- Job: an end stop inside the largest tube of a telescoping shaft. It halts the next tube when that slides in too far.
- Datum: the large tube's rear end, z = 0, with z running forward into the tube.
- The bore is 9.6 mm (+0.075/-0.05). Once the part is in, the tube's last 0.5 mm is formed in to a 9.1 mm bore, with a 45 degree shoulder in front of it.
- The next tube ends in a ring of 9.1 mm inside and 9.5 mm outside. Pushed fully shut it stands at z = 2.3 and must not touch the part.
- Load: up to 21 N on that ring. Behind the part a rubber handle closes the tube's end; when the palm pushes on it with 200 N, some of that may press on the part.
- Every millimetre of length that the part takes costs the shaft 5 mm of reach.
- Number: 200,000 a year.

Length is what costs here, so the plug is only 2 mm long and leaves 0.3 mm to the shut tube.

A flange of 9.5 mm, 1.2 mm thick, fills the bore with 0.05 mm of play a side and lies under the whole of the arriving ring. Behind it a spigot of 9.1 mm, 0.8 mm long, takes the formed-in end of the tube, whose shoulder then backs the flange. Against a push from behind only the grip of that end on the spigot holds the plug, which is to be tested. No glue or extra piece is needed.

The load on the stop face is light: 21 N on a ring of 5.8 mm² is 3.6 MPa, which ABS bears easily. It is injection moulded. A drafted pocket, 0.8 mm deep, cores out the spigot, so that wall and floor are both 1.2 mm and shrink evenly. The gate belongs in the middle of the stop face, where its mark points into the open end of the next tube; on the rim it would use up the 0.05 mm of play.

CAD program (CadQuery, mm):

```python
"""Base plug. Cored plug from its stop face, with a spigot that the base tube is crimped on.

Here z = 0 is the stop face, which is z = 2 in the brief, and z runs back to the tube's rear end.
"""

import cadquery as cq

TUBE_D = (10, 9, 8, 7, 6, 5)
WALL = 0.2
SWAGE = 0.25
PLUG_L, PLUG_SPIGOT, PLUG_WALL, PLUG_PLAY = 1.2, 0.8, 1.2, 0.1
DRAFT = 1.2

bore = TUBE_D[0] - 2 * WALL
spigot = cq.Workplane("XY").circle(bore / 2 - SWAGE).extrude(PLUG_L + PLUG_SPIGOT)
plug = (
    cq.Workplane("XY")
    .circle((bore - PLUG_PLAY) / 2)
    .extrude(PLUG_L)
    .union(spigot)
    .faces(">Z")
    .workplane()
    .circle(bore / 2 - SWAGE - PLUG_WALL)
    .cutBlind(PLUG_WALL - PLUG_L - PLUG_SPIGOT, taper=DRAFT)
)

result = plug
```
